Between two links of a milking arm there is an open seam, 0.5 mm wide, with a ring of countersunk screws beside it; this part covers both against wash water. Taking the seam's near edge as zero, the link on that side has a cylindrical seat 119 mm in diameter and 12 mm wide, with the screws in its middle. Beyond the seam, the neighbouring housing has a land of the same diameter, 1.7 mm wide, which ends at a shoulder. The two links turn against each other by up to 175° each way at 150° a second. The cover stays with the first link and has to come off whenever the screws are undone. Thirty are used each year.

The cover must grip one link, seal on the other while it slides, and come off without tools. A closed rubber band does all three. EPDM suits water and weather.

Its bore is 116 mm on a 119 mm seat, a stretch of 2.6 %. That holds it on the link and presses its edge on the land, yet it can still be rolled off by hand.

The width is 14 mm: 12 for the seat, 0.5 for the seam and 1.5 on the land. This leaves 0.2 mm to the shoulder, so the edge does not rub there. The edge is greased, as it slides at 2.6 rad/s x 59.5 mm = 0.16 m/s. It must be silicone grease: mineral grease swells EPDM, and the band would go slack.

The wall is 4 mm thick. The band is a plain ring cut to length from sleeve, so no mould is needed.

The model, in CadQuery:

```python
"""Large seam band. Its bore is 2 % or more under its seat, so that it is stretched on. It covers the screws and the gap, and its greased edge seals on the housing's land. Its end on the link is at z = 0, the seam's near edge at z = 12, and the housing lies toward +z."""

import cadquery as cq

SEAM_GAP = 0.5
d = 124
band_w = 12
band_over = 1.5
band_wall = 4

band_width = band_w + SEAM_GAP + band_over

band = (
    cq.Workplane("XY")
    .circle(d / 2)
    .circle(d / 2 - band_wall)
    .extrude(band_width)
)

result = band
```
